The last housing of a robot's wrist tilts ±120° in a fork and holds the reducer that turns the tool. Datum: where the tilt axis (y) meets the tool axis (x).

- The fork's slot is 76 mm wide and clear to 76.7 mm from the tilt axis, where two screw heads stand in it.
- On the +y side the tilt reducer's output ends at y = 30: pilot 50 × 2 mm, eight M4 on 36, a 70 mm lip seal. These screws can only be driven from inside.
- On the -y side a hub with a 44 mm pilot takes six M3 on 51.5.
- In front, at x = 60, the tool reducer seats: pilot 57, 26 mm deep, eight M3 on 64.
- For setting the zero, a gauge in the fork probes the head's +y face at x = 43.8, z = -29, and two M4 rest buttons stand on the front at y = 30, z = ±32.

Two mitre gears of 25 mm pitch diameter, whose axes cross at the datum, run in grease that must stay in. Tilting torque peaks at 43 N m, and the tool side weighs 6.7 kg. Coolant everywhere. 3,000 a year.

The head is a closed gear chamber with two openings, for the hub and the tool reducer. Toward the tilt reducer only eight screw holes pass its wall, and thread lock and the reducer's O-ring seal them. I cast it in A356 in a permanent mould with a sand core, because a steel core as wide as the chamber could not come out through the openings, and mill the three seats. The tilt axis and the tool axis have to cross at a right angle for the mitre gears to mesh.

Its side faces lie at y = ±37, so it runs with 1 mm to spare on each side of the slot. The back is round, 45.5 mm in radius, and blends into the flat front. Even the front corners stay within 76 mm of the tilt axis.

Inside, a 78 mm chamber leaves a wall of 6.5 mm at the back and holds the grease.

The 44 mm bore for the hub goes right through to the seats of the tilt reducer's screws. Their heads reach out to 43 mm, so screws and key pass through that bore before the hub closes it. They clamp a 6 mm wall.

The front has two M4 threads for rest buttons, and the +y face a V-notch for setting the zero.

The model, in CadQuery:

```python
"""Swing head."""

import math
import cadquery as cq

STOCK = 2.5
LEAD_IN = 0.5
PITCH = {3: 0.5, 4: 0.7}
CLEARANCE = {4: 4.5}


def polar(radius, angle, centre=(0, 0)):
    return centre[0] + radius * math.cos(math.radians(angle)), centre[1] + radius * math.sin(math.radians(angle))


def circle_of(pcd, count, start=0):
    return [polar(pcd / 2, start + 360 * k / count) for k in range(count)]


def hub(steps):
    """A full solid of revolution about y from its outline of (diameter, level)."""
    points = [(0, steps[0][1]), *((d / 2, level) for d, level in steps), (0, steps[-1][1])]
    return cq.Workplane("XY").polyline(points).close().revolve(360, (0, 0, 0), (0, 1, 0))


def tapped_holes(body, face, at, d, engaged):
    """Blind threads entered from that face: tapped two pitches past the screw, drilled two more."""
    pitch = PITCH[d]
    drill = round(d - pitch + 0.001, 1)
    return (
        body.copyWorkplane(face)
        .pushPoints(at).hole(drill, engaged + 4 * pitch)
        .copyWorkplane(face)
        .pushPoints(at).hole(d, engaged + 2 * pitch)
    )


NOTCH_DEPTH, NOTCH_L = 1.5, 18


def gauge_notch(plane):
    """A V along x of that plane, in the link that passes under a gauge cartridge; the probe finds its bottom."""
    wires = []
    for level, width in ((0.05 - NOTCH_DEPTH, 0.1), (1, 2 * NOTCH_DEPTH + 2)):
        wire = cq.Workplane(plane).workplane(offset=level).rect(NOTCH_L + width, width).val()
        wires.append(wire.fillet2D(width / 2 - 0.02, wire.Vertices()))
    return cq.Workplane(obj=cq.Solid.makeLoft(wires, True))


# the reducer that turns the head; goes in output first
R17_THICK, R17_OUT_Z, R17_OUT_D, R17_SEAL = 6, 24, 50, 70
R17_OUT_PCD, R17_OUT_COUNT, R17_OUT_SCREW = 36, 8, 4
# the reducer that the head holds
R14_THICK, R14_PCD, R14_COUNT, R14_SCREW, R14_LENGTH = 5, 64, 8, 3, 10
R14_BODY, R14_DEPTH = 57, 26
OUTPUT_WALL = 6  # what the output screws clamp
OUTPUT_PILOT = 2

POCKET_Y = 48
WRIST_GAUGE_R = 52.5
WRIST_GAUGE_ANGLE = -33.5
HEAD_HALF = 37
HUB_PILOT = 44
HEAD_BORE = 78
HEAD_FACE = 60
HEAD_ROWS = [(0, 45.5, 45.5), (13, 44.8, 44.5), (24, 43.3, 42), (31, 41.5, 39), (35, 39, 35), (HEAD_HALF - 0.4, 36, 30)]  # y, radius about the tilt axis, half height at the face
HEAD_PINS = [(30, 32), (30, -32)]

output_y = POCKET_Y + R17_THICK - R17_OUT_Z
seat = output_y - OUTPUT_WALL


def head_section(y, radius, half):
    """Seen along the tilt axis: round at the back, and running out to the face, whose edge is rounded."""
    end, r = HEAD_FACE + STOCK, 7
    lean = math.degrees(math.asin(radius / math.hypot(end, half)) - math.atan2(half, end))
    upper = polar(radius, 90 - lean)
    centre = (end - r, half - r / math.tan(math.radians(90 + lean) / 2))
    start, middle = polar(r, 90 - lean, centre), polar(r, (90 - lean) / 2, centre)
    return (
        cq.Workplane("XZ", origin=(0, y, 0))
        .moveTo(upper[0], -upper[1])
        .threePointArc((-radius, 0), upper)
        .lineTo(*start)
        .threePointArc(middle, (end, centre[1]))
        .lineTo(end, -centre[1])
        .threePointArc((middle[0], -middle[1]), (start[0], -start[1]))
        .close()
        .val()
    )


def head_outer():
    rows = [(-y, *rest) for y, *rest in HEAD_ROWS[:0:-1]] + HEAD_ROWS
    side, trunnion = HEAD_HALF + STOCK, R17_SEAL + 8
    outer = cq.Workplane(obj=cq.Solid.makeLoft([head_section(*row) for row in rows]))
    return outer.union(hub([(trunnion, -side), (trunnion + 2, 0), (trunnion, side)]))


def head_core():
    near = seat - STOCK
    r, end = HEAD_BORE / 2, HEAD_FACE - 11
    core = (
        cq.Workplane("XY")
        .moveTo(-r, 0)
        .threePointArc(polar(r, 135), (0, r))
        .lineTo(end, r)
        .lineTo(end, 0)
        .close()
        .revolve(360, (0, 0, 0), (1, 0, 0))
    )
    core = core.intersect(cq.Workplane("XZ", origin=(0, near, 0)).rect(200, 200).extrude(near + 26))
    core = core.union(cq.Workplane("YZ", origin=(30, 0, 0)).circle(R14_BODY / 2 - STOCK).extrude(HEAD_FACE + 25 - 30))
    return core.union(hub([(HUB_PILOT - 7, -60), (HUB_PILOT - 2 * STOCK, -HEAD_HALF), (HUB_PILOT - 2 * STOCK, 0)]))


head = head_outer().cut(head_core())
head = head.intersect(cq.Workplane("XY").box(2 * HEAD_FACE, 2 * HEAD_HALF, 120))

# seal seat, pilot and screw holes
floor = output_y + OUTPUT_PILOT
head = head.cut(hub([
    (R17_SEAL + 2 * LEAD_IN, HEAD_HALF),
    (R17_SEAL, HEAD_HALF - LEAD_IN),
    (R17_SEAL, floor),
    (R17_OUT_D + 2 * LEAD_IN, floor),
    (R17_OUT_D, floor - LEAD_IN),
    (R17_OUT_D, output_y),
]))
head = head.cut(
    cq.Workplane("XZ", origin=(0, output_y + 0.5, 0))
    .pushPoints(circle_of(R17_OUT_PCD, R17_OUT_COUNT, 180 / R17_OUT_COUNT))
    .circle(CLEARANCE[R17_OUT_SCREW] / 2)
    .extrude(OUTPUT_WALL + 1)
)
head = head.cut(cq.Workplane("XZ", origin=(0, seat, 0)).circle(HUB_PILOT / 2).extrude(seat + HEAD_HALF))

# the hub's threads
hub_face = cq.Workplane("XZ", origin=(0, -HEAD_HALF, 0))
head = tapped_holes(head, hub_face, circle_of(51.5, 6, 30), 3, 6)

# pilot bore and flange threads
bore_end = HEAD_FACE - R14_DEPTH - 1
head = head.cut(
    cq.Workplane("XY")
    .polyline([
        (HEAD_FACE, 0),
        (HEAD_FACE, R14_BODY / 2 + LEAD_IN),
        (HEAD_FACE - LEAD_IN, R14_BODY / 2),
        (bore_end, R14_BODY / 2),
        (bore_end, 0),
    ])
    .close()
    .revolve(360, (0, 0, 0), (1, 0, 0))
)
front = cq.Workplane("YZ", origin=(HEAD_FACE, 0, 0))
head = tapped_holes(head, front, circle_of(R14_PCD, R14_COUNT, 180 / R14_COUNT), R14_SCREW, R14_LENGTH - R14_THICK)
head = tapped_holes(head, front, HEAD_PINS, 4, 5)

# on the face that looks to +y, pointing at the joint's axis
notch_x, notch_z = polar(WRIST_GAUGE_R, WRIST_GAUGE_ANGLE)
head = head.cut(gauge_notch(cq.Plane(origin=(notch_x, HEAD_HALF, notch_z), xDir=(notch_x, 0, notch_z), normal=(0, 1, 0))))

result = head
```
